Seal the edge of a plastic handle flange against a painted door skin, so that no rain gets past.

- Flange 300 mm long and 111 mm high, ends bowed to a 450 mm radius with their widest point 38 mm above an origin at mid-length, 54.5 mm below the top edge; corners 17 mm radius.
- A raised ledge starts 9.1 mm in from the flange's edge, and 9.6 mm in at the ends.
- The skin lands on that ledge, 1.6 mm above the flange.
- Two brackets on the handle's back overhang the top edge by up to 32.5 mm, 3.7 mm above the flange; the seal runs beneath them.
- The lower run has no fixing near it, so the whole seal should push back with less than 100 N.
- It must stay put on the flange before the handle is fitted.
- -30 to +80 °C; 40,000 a year.

A one-piece ring has no joint to leak. I cut it with a steel-rule die from self-adhesive EPDM sealing foam with semi-closed cells, which keeps rain out once it is squeezed to about half, and the adhesive holds it until the handle is on the door. The ring is looped aslant over the two brackets, drawn in under them and laid down; only then is its liner pulled out.

The ring starts 0.5 mm inside the flange's edge and is 8.5 mm wide, 9 mm at the ends, which fills the space up to the ledge with 0.1 mm to spare.

At 3 mm thick it is squeezed by 47% when the skin reaches the ledge. If the unfixed lower run bows away a little, the foam follows it but seals less surely: 0.3 mm of bow leaves a squeeze of 37%. A spray test on the door must show that rain stays out there.

The grade must be soft. At 10 kPa near half thickness, a ring of about 6,400 mm² pushes back with some 64 N. A foam twice as firm would break the 100 N limit. So would closed-cell EPDM: even a soft grade takes 30 kPa or more at this squeeze, which makes at least 190 N.

CAD program (FreeCAD, mm):

```python
"""Gasket. Y runs down the handle from the brief's origin, so the top edge is at FRONT."""

import math

import FreeCAD as App
import Part
from FreeCAD import Vector

LENGTH = 300
FRONT = -54.5
BACK = 56.5
END_R, WIDEST_Y, FLANGE_R = 450, -38, 17
GASKET_END = 0.5
GASKET_INSET, GASKET_W, FOAM_T = 0.5, 8.5, 3


def flange(inset=0, shorter=0):
    front, back = FRONT + inset, BACK - inset
    end_r = END_R - inset
    centre_x = LENGTH / 2 - END_R - shorter

    def end_x(y):
        return centre_x + math.sqrt(end_r**2 - (y - WIDEST_Y) ** 2)

    front_left = Vector(-end_x(front), front, 0)
    front_right = Vector(end_x(front), front, 0)
    back_right = Vector(end_x(back), back, 0)
    back_left = Vector(-end_x(back), back, 0)
    right = Vector(centre_x + end_r, WIDEST_Y, 0)
    left = Vector(-centre_x - end_r, WIDEST_Y, 0)

    outline = Part.Wire([
        Part.LineSegment(front_left, front_right).toShape(),
        Part.Arc(front_right, right, back_right).toShape(),
        Part.LineSegment(back_right, back_left).toShape(),
        Part.Arc(back_left, left, front_left).toShape(),
    ])
    solid = Part.Face(outline).extrude(Vector(0, 0, FOAM_T))
    corners = [e for e in solid.Edges if e.BoundBox.ZLength > FOAM_T / 2]
    return solid.makeFillet(FLANGE_R - inset, corners)


result = flange(GASKET_INSET).cut(flange(GASKET_INSET + GASKET_W, GASKET_END))
Part.show(result)
```
